- First reduction wheel of a small servo gearbox: driven by the motor, it turns a steel pinion fixed in its centre.
- Yearly need: 50,000, at low cost.
- Datum: top of the gear deck, on the wheel's axis; mm.
- Motor pinion: 9 teeth, module 0.3, shift +0.35, thinned by 0.01, at 8.55 centres, teeth z −0.4 to 1.6. Ratio 48:9.
- Centre pinion: 12 teeth, module 0.3, shift +0.3, thinned by 0.015, with a stub cut down to 4.0 across, z 0.15 to 1.25, pressed in from above.
- Room: a round space 15.3 across, between the deck and another wheel at z 1.65. The gear can float up by 0.2.
- Load: 15 mN m at the motor, so at most 80 mN m here.
- Speed: about 4,300 rpm, greased. Play in this mesh hardly reaches the output.

The load is light: 15 / 1.35 = 11 N at the teeth. With 1.0 mm of face at module 0.3 that is about 90 MPa at the root, which free-cutting brass bears without hardening. So the wheel is a plain brass disc, turned, hobbed and broached, and that suits the cost aim.

Forty-eight teeth with a shift of −0.35 match the pinion at its true centre distance and give a tip diameter of 14.79 mm, 0.25 mm inside the room. The teeth are thinned by 0.06 mm, which makes 0.07 mm of backlash with the pinion's share. A fast mesh needs the freedom, and the output barely feels it.

The hole carries the centre pinion's tooth form, 3.4 mm across the lands and 3.98 mm across the tips. Its twelve flanks take 80 mN m at about 16 MPa, so the press fit needn't transmit torque. A lead-in on the upper side starts the pinion straight.

The model, in build123d:

```python
"""First wheel, drawn upside down: z = 0 is its upper face, 1.25 above the deck."""

from math import acos, cos, degrees, pi, radians, sin, tan
from build123d import *

FIRST_WHEEL = (0.3, 48, -0.35, 0.06)
FIRST_PINION = (0.3, 12, 0.3, 0.015)
PRESSURE_ANGLE, ROOT_ROUND = 20, 0.3
BREAK = 0.1
PRESS = 0.02
FINE_PRESS = 0.01
FIRST_FACE = 1.0
SMALL_STUB = 4.0
SMALL_PILOT = 3.4


def tip_radius(gear):
    module, teeth, shift, _ = gear
    return module * (teeth / 2 + 1 + shift)


def root_radius(gear):
    module, teeth, shift, _ = gear
    return module * (teeth / 2 - 1.25 + shift)


def polar(radius, angle):
    return radius * cos(radians(angle)), radius * sin(radians(angle))


def flank(gear, low, high, thinner=0):
    """An involute flank of the tooth on +X between two radii, as (radius, half angle in degrees)."""
    module, teeth, shift, thinning = gear
    alpha = radians(PRESSURE_ANGLE)
    base = module * teeth / 2 * cos(alpha)
    half = (pi / 2 + 2 * shift * tan(alpha) - (thinning + thinner) / module) / teeth + tan(alpha) - alpha
    radii = [low + (high - low) * share for share in (0, 0.15, 0.4, 0.7, 1)]
    return [(r, degrees(half - tan(roll := acos(min(base / r, 1))) + roll)) for r in radii]


def teeth_plan(teeth, points, root):
    """The outline of a toothed wheel: two flanks and a tip for each tooth, and an arc down to the root between them."""
    (low, low_half), (tip, tip_half), pitch = points[0], points[-1], 360 / teeth
    with BuildSketch() as plan:
        with BuildLine():
            for at in (k * pitch for k in range(teeth)):
                Spline([polar(r, at - half) for r, half in points])
                ThreePointArc(polar(tip, at - tip_half), polar(tip, at), polar(tip, at + tip_half))
                Spline([polar(r, at + half) for r, half in reversed(points)])
                ThreePointArc(polar(low, at + low_half), polar(root, at + pitch / 2), polar(low, at + pitch - low_half))
        make_face()
    return plan.sketch


def gear_plan(gear):
    return teeth_plan(gear[1], flank(gear, root_radius(gear) + ROOT_ROUND * gear[0], tip_radius(gear)), root_radius(gear))


def socket_flank(pinion, stub, pilot):
    """Of the broached hole that grips a pinion's stub: a little tight on tips and flanks."""
    return flank(pinion, pilot / 2, (stub - PRESS) / 2, thinner=FINE_PRESS)


def turned_section(profile):
    """A half section (radius, height), ready to revolve about Z."""
    with BuildSketch(Plane.XZ) as section:
        with BuildLine():
            Polyline(profile, close=True)
        make_face()
    return section.sketch


def disc_profile(gear, pilot, face):
    """A flat wheel's blank; its pinion enters by the lead-in at z = 0."""
    return [(pilot / 2 + 2 * BREAK, 0), (tip_radius(gear), 0), (tip_radius(gear), face), (pilot / 2, face), (pilot / 2, 2 * BREAK)]


FIRST_WHEEL_BLANK = disc_profile(FIRST_WHEEL, SMALL_PILOT, FIRST_FACE)


def cut_gear(blank, gear):
    """A turned blank with teeth cut all along its rim."""
    with BuildPart() as part:
        revolve(turned_section(blank), Axis.Z)
        extrude(gear_plan(gear), max(z for _, z in blank), mode=Mode.INTERSECT)
    return part.part


blank = FIRST_WHEEL_BLANK
gear = FIRST_WHEEL
pinion = FIRST_PINION
stub = SMALL_STUB
pilot = SMALL_PILOT

with BuildPart() as wheel:
    add(cut_gear(blank, gear))
    extrude(teeth_plan(pinion[1], socket_flank(pinion, stub, pilot), pilot / 2), max(z for _, z in blank), mode=Mode.SUBTRACT)

result = wheel.part
```
